The magnet coil of a spring-applied brake, 24 V and 34 W, sits in a ring groove in a steel yoke and has to be insulated from it. From the pole face, the groove is 16 mm deep between radii 44 and 64. A slot 8 mm wide, centred 44 mm to the side of the axis, runs out from the groove to the rim for the two leads, which lie 8 mm deep. The coil has 635 turns of 0.53 mm wire. Everything is potted in place with epoxy, and an armature closes against the pole face, so nothing may stand proud of it. Expect about 122 °C, and 6,000 brakes a year.

Insulation is needed on the two side walls and the floor; the open side is covered by potting. A moulded channel does that in one piece and also carries the coil while it is handled. PBT with 30% glass bears about 130 °C, a small margin that a heat run must confirm.

The wall is 1.2 mm, with 0.1 mm of play to the groove and 0.6° of draft. That leaves a winding space about 17 mm wide and 14 mm deep; 635 wires of 0.22 mm² fill 140 of its 239 mm², or 59%.

The rim ends 0.8 mm below the pole face. The mould is gated on that rim, so the gates' stubs disappear in the potting and can't touch the armature or the yoke. A notch about 6 mm wide at the rim lets the leads out through the outer wall, and ends 9 mm below the pole face. Its sides lean 4°, since the mould's halves shut on each other there.

The part in CadQuery (millimetres):

```python
"""Coil cup. Keeps the coil off the yoke on three sides."""

import math
import cadquery as cq

CORE_DRAFT = 2.5
SHUT_OFF = 4  # draft where the halves of a die shut on each other
FLANGE_T = 18
FRAME_L = 75
BRACKET_L = 29.5
BRACKET_Z = FLANGE_T + FRAME_L
COVER_Z = BRACKET_Z + BRACKET_L
COVER_FLOOR = 39
BRAKE_PLUG_X = 44
BRAKE_PLUG_Z = 23
YOKE_T = 24
COIL_IN = 44
COIL_OUT = 64
COIL_DEPTH = 16
CUP_T, CUP_PLAY, CUP_NOTCH_W = 1.2, 0.1, 6  # the coil's insulating cup
COIL_SUNK = 0.8  # the coil and the cup's rim, with the stubs of its gates, lie in the potting below the pole faces
COIL_SOCKET_FROM = 51
COIL_SLOT_FROM = 36
YOKE_Z = COVER_Z + COVER_FLOOR - YOKE_T


def lean(depth, angle=CORE_DRAFT):
    return depth * math.tan(math.radians(angle))


COIL_SOCKET_Z = COVER_Z + BRAKE_PLUG_Z - YOKE_Z
CUP_LEAN = lean(COIL_DEPTH, 0.6)
WINDING_IN, WINDING_OUT, WINDING_FLOOR = COIL_IN + CUP_PLAY + CUP_LEAN + CUP_T, COIL_OUT - CUP_PLAY - CUP_LEAN - CUP_T, COIL_DEPTH - CUP_T


def cup_notch():
    """Lets the coil's leads out through the cup's outer wall."""
    return (
        cq.Workplane("XY")
        .center(BRAKE_PLUG_X, COIL_SOCKET_FROM)
        .rect(CUP_NOTCH_W, 2 * (COIL_SOCKET_FROM - COIL_SLOT_FROM))
        .extrude(COIL_SOCKET_Z + 1, taper=SHUT_OFF)
    )


inner, outer = COIL_IN + CUP_PLAY, COIL_OUT - CUP_PLAY
cup = (
    cq.Workplane("XZ")
    .polyline([(inner, COIL_SUNK), (inner + CUP_LEAN, COIL_DEPTH), (outer - CUP_LEAN, COIL_DEPTH), (outer, COIL_SUNK), (WINDING_OUT + CUP_LEAN, COIL_SUNK),
               (WINDING_OUT, WINDING_FLOOR), (WINDING_IN, WINDING_FLOOR), (WINDING_IN - CUP_LEAN, COIL_SUNK)])
    .close()
    .revolve(360, (0, 0, 0), (0, 1, 0))
    .edges("%CIRCLE and (not <Z)")
    .fillet(0.6)
    .cut(cup_notch())
)

result = cup
```
